- Closes the window in one end of a control housing on a robot tool changer, and carries the socket for the air valve's cable.
- Datum: the corner of the end face where the housing's back meets its mating face; x from the back, d down from the mating face.
- End face: 42 mm in x, 52 mm in d. A lid joint runs along x = 42 and must stay free.
- Window: x 8.5 to 28.5, d 10 to 40. Down to d 17 it is a blind pocket, 14 mm deep from the end face; below that it opens into the wiring room.
- O-ring, 1.5 mm cord, in the housing's groove: centreline 24 x 34 mm about x 18.5, d 25.
- M3 threads at x 4.5 and 33.5, d 9 and 42.
- Socket: M8 x 1 panel thread with a 9.5 mm hexagon outside; its body reaches 9 mm inwards, through the window.
- Load: a hand on the cable plug. Splashing water.
- 500 a year.

This is a flat lid with one socket, so it is laser cut from 3 mm 6061-T6 sheet, then countersunk and tapped. Three millimetres gives the M8 x 1 socket three turns of thread, with its hexagon bearing on the outside, and takes the M3 countersinks, which are 1.9 mm deep, without breaking through.

The outline is 37 x 45 mm with 2 mm corners. It covers the whole O-ring, whose groove ends at x 31.5 and d 43, and stops 4.5 mm short of the lid joint, so the lid comes off with the plate in place.

The socket sits at x 23, d 14.5. There its thread lies wholly inside the window, and most of the opening stays free behind the plate for the lead to bend. Countersunk screws keep the outside flush beside the plug.

The model, in build123d:

```python
"""Valve plate, where it sits on the housing: x from the back, z = -d, y from the middle of the housing's length; the end face is y = 66."""

from build123d import *

Y = Vector(0, 1, 0)
Z = Vector(0, 0, 1)
HANG = (Align.CENTER, Align.CENTER, Align.MAX)


def grid(xs, ys, zs):
    """Every combination of the given coordinates."""
    return [(x, y, z) for x in xs for y in ys for z in zs]


SUNK_HEAD = {3: (6.72, 2), 4: (8.96, 2.5), 5: (11.2, 3)}  # ISO 10642: head, key
CLEARANCE = {2.5: 2.9, 3: 3.4, 4: 4.5, 5: 5.5, 6: 6.6, 10: 11, 12: 13}
CONTROL_LENGTH = 132
END_PLATE_X = (0.5, 37.5)
END_PLATE_Z = (-48, -3)
VALVE_PLATE = 3
END_SCREW_X, END_SCREW_Z = (4.5, 33.5), (-42, -9)
VALVE_SOCKET = (23, CONTROL_LENGTH / 2 + VALVE_PLATE, -14.5)


def at(point, out=Z):
    """The place of a screw or hole whose head looks along out."""
    return Plane(point, z_dir=out).location


def holes(d, depth, points, out=Z):
    """Holes from the given mouths; a tapped hole has its thread's major diameter."""
    with Locations(*[at(point, out) for point in points]):
        Cylinder(d / 2, depth, align=HANG, mode=Mode.SUBTRACT)


def cones(d, points, out=Z, small=0):
    """90 degree countersinks and lead-ins."""
    with Locations(*[at(point, out) for point in points]):
        Cone(small / 2, d / 2, (d - small) / 2, align=HANG, mode=Mode.SUBTRACT)


def countersunk(size, depth, points, out=Z):
    holes(CLEARANCE[size], depth, points, out)
    cones(SUNK_HEAD[size][0], points, out, size)


def slab(xs, ys, zs, corner=0, along=Axis.Z, mode=Mode.ADD):
    """A block or pocket between the given limits, with its corners rounded along one axis."""
    low = [min(limits) for limits in (xs, ys, zs)]
    block = Solid.make_box(*[abs(b - a) for a, b in (xs, ys, zs)], Plane(low))
    add(block.fillet(corner, block.edges().filter_by(along)) if corner else block, mode=mode)


CONTROL_END = CONTROL_LENGTH / 2


def end_screws(y):
    return grid(END_SCREW_X, [y], END_SCREW_Z)


with BuildPart() as plate:
    slab(END_PLATE_X, (CONTROL_END, CONTROL_END + VALVE_PLATE), END_PLATE_Z, 2, Axis.Y)
    countersunk(3, VALVE_PLATE, end_screws(CONTROL_END + VALVE_PLATE), Y)
    holes(8, VALVE_PLATE, [VALVE_SOCKET], Y)

result = plate.part
```
